- Fixed friction face of a spring-applied holding brake. Springs push a lined disc against it.
- Datum: the friction face, on the axis. The lining touches it between 106 and 122 mm diameter.
- Held by three M6 screws through 10 mm posts that stand on the friction face at R66.5, at 102°, 222° and 342°.
- In front of it, motor leads begin 7 mm from the friction face. Plate and screw heads must both fit in that.
- The surrounding bore is 154 mm; a hexagon hub, 54 across flats, turns inside.
- Load: 1,270 N of spring force and 33 N·m of friction.
- Bare metal must not rust in storage.
- Needed: 10,000 a year.

With 7 mm for plate and screw heads together, a cap head on top is out: an M6 head alone is 6 mm high. The screws are countersunk instead, 13.5 mm across at the face, and the plate can then use most of the room. It is 5.8 mm thick, and 2.35 mm of straight hole remains under each countersink.

Stiffness is the reason to keep it thick, because the posts hold it at only three places. Taken as a straight clamped beam between posts, it bows about 0.02 mm under the springs; the ring's twist adds to that.

It is blanked from 6 mm mild steel, drilled and countersunk in a jig, then ground on both faces so the lining meets a flat surface. Blackening adds hardly any build-up, but it keeps off rust only while it is oiled. So the plates are stored oiled, and all the oil is washed off before the brake is built, because oil on the friction face would let the brake slip. The ring is 148 mm outside, 3 mm clear of the bore, and 90 mm inside, which leaves 8 mm of face inside the lining.

The model, in FreeCAD:

```python
"""Brake plate. z = 0 is the countersunk front face; the friction face, the brief's datum, is at z = PLATE_T."""

from math import cos, radians, sin
import FreeCAD as App
import Part
from FreeCAD import Vector

CLEAR = {2: 2.4, 3: 3.4, 4: 4.5, 6: 6.6, 10: 11}
BRAKE_D = 148
BRAKE_R, BRAKE_ANGLE, BRAKE_PLACES, SPACER_COUNT = 66.5, 102, 15, 3  # the places without a spacer take a spring
PLATE_T = 5.8
PLATE_BORE, PLATE_SINK = 90, 13.5


def polar(r, angle):
    return Vector(r * cos(radians(angle)), r * sin(radians(angle)), 0)


BRAKE_ANGLES = [BRAKE_ANGLE + 360 / BRAKE_PLACES * k for k in range(BRAKE_PLACES)]
SPACER_ANGLES = BRAKE_ANGLES[::BRAKE_PLACES // SPACER_COUNT]
SPACERS = [polar(BRAKE_R, a) for a in SPACER_ANGLES]


def ring(bore, outside, length):
    return Part.makeCylinder(outside / 2, length).cut(Part.makeCylinder(bore / 2, length))


plate = ring(PLATE_BORE, BRAKE_D, PLATE_T)
for p in SPACERS:
    plate = plate.cut(Part.makeCylinder(CLEAR[6] / 2, PLATE_T, p))
    # 90 degree countersink: a full cone, as high as its radius
    plate = plate.cut(Part.makeCone(PLATE_SINK / 2, 0, PLATE_SINK / 2, p))

result = plate
Part.show(result)
```
